- Closes the top of a rectangular tube column and carries a cantilever arm.
- Datum: x from the column's middle, y back from the housing's front, z up from the bench (mm).
- Tube inside: x ±26, y 32 to 124; walls 4 thick. Front and rear walls are notched down to z 338, 51.6 wide.
- M4 countersunk screws come through the right wall at z 326, y 40 and 116. Set screws push from the left wall opposite them.
- The arm plate's underside is at z 342. It has M6 threads 10 deep at x ±12, y 52 and 97, and 5 mm dowels at x 0, y 62 and 87, standing 8 proud.
- The arm goes in as one unit with this part already bolted on.
- Load: 40 N down and about 7 N m tipping forward, taken at the column's middle, y 78.
- Made 40 times a year.

The arm arrives with the cap already bolted on, so the cap has to drop into a tube whose inside varies. I mill it from 6061-T6 at 50.8 × 88 mm. It lies on the right wall, where the M4 screws pull it, and stands 1.2 mm clear of the left wall, where the set screws take up the play. The lower edges have a 1 mm chamfer to find the opening.

Tabs 44 mm wide and 4 mm thick reach over the notched front and rear walls. They set the height. The arm tips forward, so the front tab takes about 100 N on 44 × 4 mm, under 1 MPa, and the rear side screws hold the back down.

The body is 32 mm deep. The M6 heads sit halfway up in counterbores from below, which lets 25 mm screws use 9 mm of the arm's thread. Two reamed holes, 10 mm deep, slip over the dowels. The cap is anodised.

The part in build123d (millimetres):

```python
"""Column cap."""

from build123d import *

UP = (0, 0, 1)
DOWN = (0, 0, -1)
LEFT = (-1, 0, 0)
SIDES = (-1, 1)
HANGING = (Align.CENTER, Align.CENTER, Align.MAX)
CUT = Mode.SUBTRACT
PITCH = {2: 0.4, 2.5: 0.45, 3: 0.5, 4: 0.7, 5: 0.8, 6: 1}
CLEAR = {2: 2.4, 2.5: 2.9, 3: 3.4, 4: 4.5, 5: 5.5, 6: 6.6}  # clearance holes, ISO 273
COUNTERBORE = {2: 4.4, 3: 6, 4: 7.5, 5: 10, 6: 11}
LEAD_IN = 0.4
SLIP = 0.02
LEFT_DEEP = 128
COLUMN_W = 60
COLUMN_Y = (28, LEFT_DEEP)
COLUMN_WALL = 4
COLUMN_IN, PLUG_PLAY = COLUMN_W / 2 - COLUMN_WALL, 1.2  # the cap lies on the right wall and stands clear of the others
PLUG_X, PLUG_Y = (PLUG_PLAY - COLUMN_IN, COLUMN_IN), (COLUMN_Y[0] + COLUMN_WALL + 2, COLUMN_Y[1] - COLUMN_WALL - 2)
COLUMN_HIGH = [(40, 326), (116, 326)]
CAP_Z, CAP_TAB_HALF, CAP_TAB_T = (310, 342), 22, 4  # its tabs rest in the milled notches of the column
CAP_BOLTS, CAP_DOWELS = [(side * 12, y) for side in SIDES for y in (52, 97)], [(0, 62), (0, 87)]


def block(x, y, z, mode=Mode.ADD):
    """A box between two values of x, of y and of z."""
    with Locations((min(x), min(y), min(z))):
        Box(abs(x[1] - x[0]), abs(y[1] - y[0]), abs(z[1] - z[0]), align=Align.MIN, mode=mode)


def both(half):
    return -half, half


def seats(points, way):
    """Places at the points whose -z points along way, as a screw goes in."""
    return [Location(Plane(origin=point, z_dir=-Vector(way))) for point in points]


def on(points, way, distance):
    """The points, moved along way."""
    return [tuple(Vector(point) + Vector(way) * distance) for point in points]


def holes(points, way, d, depth, mouth=0):
    """Plain holes; mouth is the diameter of a 90 degree lead-in or countersink."""
    with Locations(*seats(points, way)):
        Cylinder(d / 2, depth, align=HANGING, mode=CUT)
        if mouth:
            Cone(d / 2, mouth / 2, (mouth - d) / 2, align=HANGING, mode=CUT)


def reamed(points, way, d, depth):
    holes(points, way, d, depth, d + 2 * LEAD_IN)


def counterbored(points, way, m, depth, above):
    """Clearance holes from the heads' seats, with counterbores that reach so far above them."""
    holes(points, way, CLEAR[m], depth)
    holes(on(points, way, -above), way, COUNTERBORE[m], above)


def tapped(points, way, m, depth, pitch=None):
    """Blind threads; the tap drill goes two pitches deeper."""
    pitch = pitch or PITCH[m]
    holes(points, way, m, depth)
    holes(points, way, m - pitch, depth + 2 * pitch)


def side_holes(places, x):
    return [(x, y, z) for y, z in places]


with BuildPart() as cap:
    block(PLUG_X, PLUG_Y, CAP_Z)
    chamfer(cap.faces().sort_by(Axis.Z)[0].edges(), 1)
    block(both(CAP_TAB_HALF), COLUMN_Y, (CAP_Z[1] - CAP_TAB_T, CAP_Z[1]))
    counterbored([(x, y, sum(CAP_Z) / 2) for x, y in CAP_BOLTS], UP, 6, (CAP_Z[1] - CAP_Z[0]) / 2, (CAP_Z[1] - CAP_Z[0]) / 2)
    reamed([(x, y, CAP_Z[1]) for x, y in CAP_DOWELS], DOWN, 5 + SLIP, 10)
    tapped(side_holes(COLUMN_HIGH, COLUMN_IN), LEFT, 4, 9.5)

result = cap.part
```
